The cab of our toy fire truck needs dark windows: windscreen and both sides. The opening runs round the cab from z 70.5 to 90.5 and back to y −102.6 on each side, where its lower edge rises to z 76.6 (x from the middle plane, y rear from the middle axle, z from the ground, mm). Inside, the cab's wall stands at x ±41.5 and y −158.9 at the lower edge. At z 92 it stands at x ±39.3 and y −154. Below the opening its sides are almost upright: at z 68.4 it stands at x ±41.5 and y −159.2. The front is slightly bowed, and the inner corners have radii of 12.4 below and 11.4 above. Door seams 0.6 wide, at y −147 and −109.3, should run on across the panes. It goes in from below, before the cab gets its floor. Children press on the windows, and the toy falls off tables. 60,000 a year.

Three windows that meet round two corners can be one piece, which leaves no joints at the corners and needs one mould. It is a U-shaped band, moulded in smoked polycarbonate, because clear brittle plastic would crack under a thumb or in a fall.

The band is 1.2 mm thick and follows the cab's inner wall. It reaches at least 2.1 mm below the opening, 1.3 above and 3.1 behind it, and these margins are glued.

The cab leans inward as it rises, about 6 degrees at the sides and more at the front; below the opening the sides lean only about 1 degree, which is still enough draft for a margin 2.1 mm high. The band does the same, so it slides up into place and also leaves a polished mould without side slides. The door seams are grooves 0.6 wide and 0.25 deep in the outer face. They run upward, so they come out of the mould with the rest.

The part in FreeCAD (millimetres):

```python
"""Glazing."""

import math

import FreeCAD as App
import Part
from FreeCAD import Vector

WALL = 1.6
CAB_WALLS = [(42.5, 43.5, -163.4, 14, 1, 0), (58, 43.3, -162.6, 14, 1, 0), (70.5, 43.1, -160.8, 14, 1, 0), (92, 40.9, -156, 13, 1, 0)]
DOOR_Y = -147
REAR_DOOR_Y = -109.3


def inset(points, by):
    """The outline moved inward: by one distance for each side. A point is (u, v) or (u, v, corner radius)."""
    corners = [complex(*p[:2]) for p in points]
    sides = list(zip(corners, corners[1:] + corners[:1]))
    hand = math.copysign(1, sum((a.conjugate() * b).imag for a, b in sides))
    ways = [(b - a) / abs(b - a) for a, b in sides]
    moved = []
    for k, point in enumerate(points):
        before, after = ways[k - 1], ways[k]
        a, b = corners[k] + 1j * hand * before * by[k - 1], corners[k] + 1j * hand * after * by[k]
        bend = (before.conjugate() * after).imag
        meet = a + before * ((b - a).conjugate() * after).imag / bend if abs(bend) > 1e-9 else b
        radius = [max(r - math.copysign(1, bend * hand) * min(by[k - 1], by[k], key=abs), 0.15) for r in point[2:] if r]
        moved.append((meet.real, meet.imag, *radius))
    return moved


def outline(level, points):
    """A closed wire of lines and corner arcs."""
    corners, edges, ends = [Vector(p[0], p[1], level) for p in points], [], []
    for k, point in enumerate(points):
        corner, radius = corners[k], point[2] if len(point) > 2 else 0
        back = (corners[k - 1] - corner).normalize()
        on = (corners[(k + 1) % len(points)] - corner).normalize()
        half = back.getAngle(on) / 2
        reach = radius / math.tan(half)
        crown = corner + (back + on).normalize() * (radius / math.sin(half) - radius) if radius else None
        ends.append((corner + back * reach, crown, corner + on * reach))
    for (start, crown, end), following in zip(ends, ends[1:] + ends[:1]):
        if crown is not None:
            edges.append(Part.Arc(start, crown, end).toShape())
        if (following[0] - end).Length > 1e-6:
            edges.append(Part.LineSegment(end, following[0]).toShape())
    return Part.Wire(edges)


def stack(*sections):
    """A loft through sections (level, outline)."""
    return Part.makeLoft([outline(level, points) for level, points in sections], True, True)


def both(half):
    """An outline from its half at u > 0."""
    return half + [(-p[0], *p[1:]) for p in reversed(half) if p[0]]


def brick(x0, x1, y0, y1, z0, z1):
    return Part.makeBox(x1 - x0, y1 - y0, z1 - z0, Vector(x0, y0, z0))


def cab_plan(half, front, radius, wall, rear):
    """Bowed front, round corners, open at the rear."""
    return inset(both([(0, front - 0.3, 380), (half, front + 2.1, radius), (half, rear)]), [wall, wall, 0, wall, wall])


def cab_sections(rows, wall, rear):
    return [(z - wall * down, cab_plan(half, front, radius, wall * sideways, rear)) for z, half, front, radius, sideways, down in rows]


rows = [(68.4, 43.135, -161.1, 14, 1, 0), *CAB_WALLS[2:]]
# Trimmed flat at the rear and at the top
glazing = stack(*cab_sections(rows, WALL, -98)).common(brick(-50, 50, -170, -99.5, 60, 91.8))
glazing = glazing.cut(stack(*cab_sections(rows, WALL + 1.2, -98)))
# The door seams run on across the panes
below = stack(*cab_sections(rows, WALL + 0.25, -98))
for y in (DOOR_Y, REAR_DOOR_Y):
    glazing = glazing.cut(brick(-50, 50, y - 0.3, y + 0.3, 68.4, 91.9).cut(below))

result = glazing
Part.show(result)
```
